This ring carries the output of a strain wave gear unit on crossed rollers. Measure from its front face, where the toothed output ring bolts on.

- Rollers: 36, 8 x 7.7 mm, leaning 45 degrees both ways, on a 111 mm circle 14.6 mm behind the face. The outer ring's bore is 112 mm.
- Output ring: spigot 87.98 mm across and 3 long, sealed by an 88 x 1.5 O-ring. Sixteen M5 bolts (class 12.9, 9 Nm) on a 100 mm circle, and four M4 screws on the same circle, at 56.25 degrees from a bolt and every 90 from there.
- Lip seal: for a 110 mm shaft, lip 109.2 mm when free, running 5.2 mm behind the face.
- A toothed sleeve, 81.7 mm across, passes through from behind; its thin diaphragm lies 24.2 mm behind the face.

Tilt is 460 Nm, with 1,350 N on top. It runs in grease; we build 5,000 a year.

Sixteen hard-pulled bolts sit close to a seal track and a raceway, so the walls round the threads settle this ring. Each M5 pulls about 9 / (0.16 x 0.005) = 11 kN. I let the seal run on the full 110 mm outside, which leaves 2.5 mm of steel outside the M5 threads, thinning to 1.7 mm at the front face. They are tapped 8 mm deep and drilled 9.6, which keeps 1.9 mm between the drill's corner and the vee.

The material is 100Cr6, forged, turned, drilled and tapped. Then the whole ring is hardened and tempered to 45 HRC: the seal's lip would groove a softer track, and the threads, about as hard as the bolts, stay much tougher than at full hardness. Only the raceway is induction hardened further, to about 60 HRC; then raceway, seal track and seats are ground.

A blended ramp at the front starts at 108.6 mm, inside the free lip, and leads it up. The O-ring's groove is 1.1 mm deep for the 1.5 mm cord. An 85 mm bore passes the sleeve with over 1.6 mm to spare all round, and the 23 mm width stops 1.2 mm short of the diaphragm.

The part in FreeCAD (millimetres):

```python
"""Inner ring. z = 0 on the face that carries the circular spline.

roller_at and inner_at are levels from the outer ring's front, which lies 1 mm behind that face.
"""

import math
import FreeCAD as App
import Part
from FreeCAD import Vector

EDGE = 0.5  # chamfer on outer edges
LEAD = 0.3  # lead-in on pilots, seats and holes
ROOT = 0.5  # radius in inside corners
roller_d = 8
roller_circle, roller_at = 111, -13.6
ring_gap = 1  # between the rings' lands
roller_preload = 0.004  # the raceways are ground this much closer than the rollers; the grade of rollers takes up what the rings stray
vee = (roller_d - roller_preload) / math.sqrt(2)  # from the roller circle to a raceway's apex
relief_width, relief_depth = 1.2, 0.4  # grinding relief at the apex
lip_press = 0.8
inner_at, inner_width = 1, 23
inner_d, inner_bore = roller_circle - ring_gap, 85
seal_bore = inner_d
seal_lead, seal_lead_d, seal_lead_r = 2, seal_bore - lip_press - 2 * LEAD, 2  # a blended ramp that starts inside the free lip
pilot_d = 88
pilot_seat = 7
front_groove_d, front_groove_depth = 92, 1.1  # for O-ring 88 x 1.5
inner_chamfer = 2.5
bolt_thread, tap_depth, drill_depth = 5, 8, 9.6
spline_circle, spline_holes = 100, 16
spline_screws = 4
spline_thread = 4
jack_angle = 180 / spline_holes  # the output ring's four M4 jacking screws push on this ring's plain face here, midway between two bolt holes
screw_angle = jack_angle + 180 / spline_screws
COARSE = {3: 0.5, 4: 0.7, 5: 0.8}


def polar(r, angle):
    return r * math.cos(math.radians(angle)), r * math.sin(math.radians(angle))


def half_section(points):
    """A half section through (r, z) points."""
    corners = [Vector(r, 0, z) for r, z in points]
    return Part.Face(Part.makePolygon(corners + corners[:1]))


def raceway(land_r, side, z):
    """A V raceway with its relief, front to rear. side is 1 in the outer ring and -1 in the inner."""
    apex = roller_circle / 2 + side * vee
    half, neck = abs(apex - land_r), relief_width / 2
    return [(land_r, z + half), (apex - side * neck, z + neck), (apex + side * relief_depth, z + neck),
            (apex + side * relief_depth, z - neck), (apex - side * neck, z - neck), (land_r, z - half)]


def circles_at(shape, r, z):
    """The circular edges round the z axis with radius r at level z."""
    return [e for e in shape.Edges if isinstance(e.Curve, Part.Circle)
            and abs(e.Curve.Radius - r) < 1e-5 and abs(e.Curve.Center.z - z) < 1e-5]


def blind_hole(d, depth, bore_depth, core_d, mouth):
    """A chamfered hole, d across to depth, over a drilled core that ends in the drill's point."""
    point = core_d / 2 / math.tan(math.radians(70))
    step = [(d / 2, -depth), (core_d / 2, -depth)] if core_d < d else []
    section = half_section([(0, 0), (mouth / 2, 0), (d / 2, (d - mouth) / 2), *step,
                            (core_d / 2, -bore_depth), (0, -bore_depth - point)])
    return section.revolve(Vector(0, 0, 0), Vector(0, 0, 1), 360)


def tapped_hole(d, depth, bore_depth):
    return blind_hole(d, depth, bore_depth, d - COARSE[d], d + 0.2)


spline_bolts = [polar(spline_circle / 2, k * 360 / spline_holes) for k in range(spline_holes)]
spline_screw_spots = [polar(spline_circle / 2, screw_angle + k * 360 / spline_screws) for k in range(spline_screws)]

r, bore, seat, rear = inner_d / 2, inner_bore / 2, pilot_d / 2, -inner_width
ring = half_section([
    (seal_lead_d / 2, 0), (r, -seal_lead), *raceway(r, -1, roller_at - inner_at), (r, rear + EDGE), (r - EDGE, rear),
    (bore + inner_chamfer, rear), (bore, rear + inner_chamfer), (bore, bore - seat - pilot_seat), (seat, -pilot_seat),
    (seat, -front_groove_depth - LEAD), (seat + LEAD, -front_groove_depth),
    (front_groove_d / 2, -front_groove_depth), (front_groove_d / 2, 0),
]).revolve(Vector(0, 0, 0), Vector(0, 0, 1), 360)
ring = ring.makeFillet(seal_lead_r, circles_at(ring, r, -seal_lead))
ring = ring.makeFillet(ROOT, circles_at(ring, front_groove_d / 2, -front_groove_depth))

holes = []
for spots, thread in ((spline_bolts, bolt_thread), (spline_screw_spots, spline_thread)):
    hole = tapped_hole(thread, tap_depth, drill_depth)
    holes += [hole.translated(Vector(x, y, 0)) for x, y in spots]

result = ring.cut(holes)
Part.show(result)
```
